The scrubbing roller of a pool robot has two like halves, and this is one half. Lengths run outward from the roller's middle, where the halves meet.

- Shaft: 10 mm, right through, with 0.45 mm of end play each way. A 3 mm grooved cross pin, 16 mm long and 3.2 mm across its ridges, sits at 94.2 and is pushed in from the side after the shaft.
- Shaft bush in the side wall, 15 mm across, starts at 96.7. The wall round it leans, and stands at 96.5 by the top of the hub.
- Four soft brush rings, each 23 mm long with a relaxed bore of 52.7 mm, cover 0 to 92. Each wraps round and holds by two hooks, 101° either side of one common line, and is slit through one of them. The hooks have 5 mm necks and barbs 8.6 mm wide.
- Owners change rings by hand.
- A jammed brush puts up to 2 N m through one pin.
- It runs under water, must flood and drain quickly, and meets sand and chlorine.
- 60,000 a year.

A solid roller would be heavy and slow to mould, so each half is a long cup in PP-GF30, about 54 mm across with walls of 2.4 to 2.8 mm. Its closed end faces outward, where the torque comes in.

The hub there has a slot 3.3 mm wide, open at the end, in which the cross pin lies. Its floor lies at 92.5. Width and floor each leave the pin's ridges 0.1 mm: a slot 3.1 mm wide would be 0.1 mm too narrow for them, and a floor at 92.6 would leave them no clearance. At 2 N m the pin presses with 154 N on each side. It is round and the slot's walls are flat, so it touches along a line 3 mm long, and beds in until a strip about 0.7 mm wide carries it at some 70 MPa, about the strength of PP-GF30. The dent is under 0.05 mm deep, so the slot still drives. The closed end and four ribs carry the torque from hub to wall.

Two slots, 6.2 mm wide, run along the cup for the rings' hooks. The barbs are wider than the slots and soft enough to be pushed through. The slots face opposite ways, so two slides can form them. Through the rings' slits, which lie over them, they also let water in and out, along with four 10 mm holes in the end. Outside and inside both taper for release from the mould; the rings stretch to suit. The hub ends at 95.6, which is 0.9 mm short of the wall round the bush. The shaft's end play takes 0.45 mm of that, and the half can also slide up to 0.2 mm along the shaft before it meets the pin, so the hub can move out by 0.65 mm in all and stays 0.25 mm clear of the wall. A hub that ended at 96.3 would stop 0.4 mm short of the bush, but only 0.2 mm short of the wall, and would rub there. The pin's ridges stand 0.2 mm out of the slot and clear the wall by 0.25 mm with the end play taken up, and the pin bears at 94.2, well inside the slot.

The part in CadQuery (millimetres):

```python
"""Brush core. Half of the roller, ribbed inside. It floods and drains through its slots and the holes in its end; the shaft's pin lies in its hub"""

import math
import cadquery as cq

DRAFT = 1
FINE = 0.6
RIB_COVE = 0.6
SIDES = (-1, 1)
AXLE_D = 10
CORE_R = 27
BLADE_ROWS = 16
CORE_L, CORE_END, CORE_PIN_X = 93, 95.6, 94.2  # the hub's end clears the side wall with all play taken up
SLIT_ANGLE = 90 + 180 / BLADE_ROWS
HOOK_W = 5

FLOOR, TOP = CORE_L - 3.5, CORE_L - 1  # the two sides of the end wall
HUB_FOOT = 4
HUB_D = 17


def lean(length, draft=DRAFT):
    return abs(length) * math.tan(math.radians(draft))


def turned(*points):
    """A solid of revolution about z from (r, z) points."""
    return cq.Workplane("XZ").polyline(points).close().revolve(360, (0, 0), (0, 1))


def core_slot(side):
    """A slot along the core, for the rings' hooks; it opens toward -y or +y."""
    x, long = (CORE_R - 1.4) * math.cos(math.radians(SLIT_ANGLE)), CORE_L - 3.5
    width, depth = HOOK_W + 1.2, CORE_R + 5
    more = 2 * lean(depth)
    return (
        cq.Workplane(cq.Plane((x, side * (CORE_R - 5), long / 2 - 0.7), (1, 0, 0), (0, side, 0)))
        .rect(width, long)
        .workplane(offset=depth)
        .rect(width + more, long + more)
        .loft(ruled=True, combine=True)
    )


def inside_corner(edge):
    """Whether the edge lies in a sharp hollow: around the floor, along a rib or at the foot of the hub's end."""
    center = edge.Center()
    if abs(center.z - FLOOR) < 0.01:
        return True
    if 5 < center.z < FLOOR:
        return abs(center.y) > 1
    return edge.geomType() == "CIRCLE" and abs(edge.radius() - HUB_D / 2) < 0.01


# shell, end wall and hub
hollow_r = CORE_R - 3.9 / 2
outer_r = CORE_R + 0.9 / 2
core = turned(
    (0, HUB_FOOT),
    (15.8 / 2 - lean(FLOOR - HUB_FOOT, 0.55), HUB_FOOT),
    (15.8 / 2, FLOOR),
    (hollow_r - lean(FLOOR, 0.8), FLOOR),
    (hollow_r, 0),
    (outer_r, 0),
    (outer_r - lean(TOP, 0.55), TOP),
    (HUB_D / 2, TOP),
    (HUB_D / 2 - lean(CORE_END - TOP), CORE_END),
    (0, CORE_END),
)

# ribs
rib_r0, rib_foot_r, rib_top_r = 6.5, CORE_R - 1, CORE_R - 2
rib = (
    cq.Workplane("XY", origin=(0, 0, HUB_FOOT))
    .moveTo((rib_r0 + rib_foot_r) / 2, 0)
    .rect(rib_foot_r - rib_r0, 2 * 0.5)
    .workplane(offset=CORE_L - 3 - HUB_FOOT)
    .moveTo((rib_r0 + rib_top_r) / 2, 0)
    .rect(rib_top_r - rib_r0, 2 * 1.3)
    .loft(ruled=True, combine=True)
)
for angle in (45, 135, 225, 315):
    core = core.union(rib.rotate((0, 0, 0), (0, 0, 1), angle))

core = core.edges().filter(inside_corner).fillet(RIB_COVE)

for side in SIDES:
    core = core.cut(core_slot(side))

# the hub's hole: straight from its end, then opening toward the foot
bore_r, knee = (AXLE_D + 0.1) / 2, CORE_END - 7.8
core = core.cut(
    turned(
        (0, CORE_END),
        (bore_r, CORE_END),
        (bore_r, knee),
        (bore_r + lean(knee - HUB_FOOT, FINE), HUB_FOOT),
        (0, HUB_FOOT),
    )
)

# the slot clears the pin's ridges, 3.2 across
pin_z = CORE_PIN_X - 1.7
core = core.cut(cq.Workplane("XY", origin=(0, 0, pin_z)).rect(18, 3.3).extrude(CORE_END - pin_z))

# holes in the end
core = core.cut(
    cq.Workplane("XY", origin=(0, 0, FLOOR))
    .polarArray(18.5, 0, 360, 4)
    .circle(10 / 2)
    .extrude(TOP - FLOOR)
)

result = core
```
